Each side housing of the folder is closed by a sheet cover of about 17 kg, which sits on six small strips at the housing's edge: two on top, two behind, two in front. Twelve a machine makes 720 a year.

Measure outward from the housing's edge. The edge is 12 mm thick on top and 15 mm at front and rear. The cover's flange, 2 mm thick, lies on the strip and must finish flush with the housing, so the strip's face is 2 mm below the housing's surface, or 2.5 mm in front. The inside of the cover's skin is at 23 mm, with a bend of 2 mm inner radius.

An M6 screw, 10 mm long under its head, comes through the flange at 10.5 mm. The front strips only locate the cover and get no screw, but should be the same part. The left cover comes off for greasing.

At 720 a year the strip should need little more than a saw cut. It is a 60 mm length of 20 x 8 mm flat bar in S235, welded by its long side to the housing's edge. Fillets with legs of 3 mm run up its two ends and stop 1 mm short of its face, where they would hold the flange up. Under the strip the top edge leaves only 12 - 10 = 2 mm, too little for a sound fillet on steel so thick.

Eight millimetres suit both neighbours. The screw has 10 - 2 = 8 mm left below the flange, all of which finds thread. And with its face 2 mm down, the strip ends 10 mm below the surface, still within the 12 mm edge that it is welded to.

It stands out 20 mm. The cover's bend begins at 23 - 2 = 21 mm, so the flange lies flat on the strip and not on the radius.

Strength is no concern: half the cover's weight, 83 N, at the very tip gives 83 x 20 / (60 x 8² / 6) = 2.6 MPa. The two fillets, 7 mm long and 0.7 x 3 = 2.1 mm in the throat, see 83 x 20 / (2 x 2.1 x 7² / 6) = 48 MPa, still little for S235.

The M6 hole is drilled and tapped after welding, in a jig, so that the threads match the cover's holes.

The model, in CadQuery:

```python
"""Cover strip. Welded on the housing's edge; the cover's flange lies on z = 0.

x points outward from the screw's axis; the housing's edge is at x = -10.5.
"""

import cadquery as cq

HOUSING_OUT, COVER_OUT = 1905, 1930
STRIP_T, STRIP_LONG = 8, 60  # the cover's locating strips
STRIP_X = (HOUSING_OUT + COVER_OUT) / 2 - 2

x0, x1 = HOUSING_OUT - STRIP_X, 9.5

result = (
    cq.Workplane("XY")
    .moveTo((x0 + x1) / 2, 0)
    .rect(x1 - x0, STRIP_LONG)
    .moveTo(0, 0)
    .circle(6 / 2)
    .extrude(-STRIP_T)
)
```
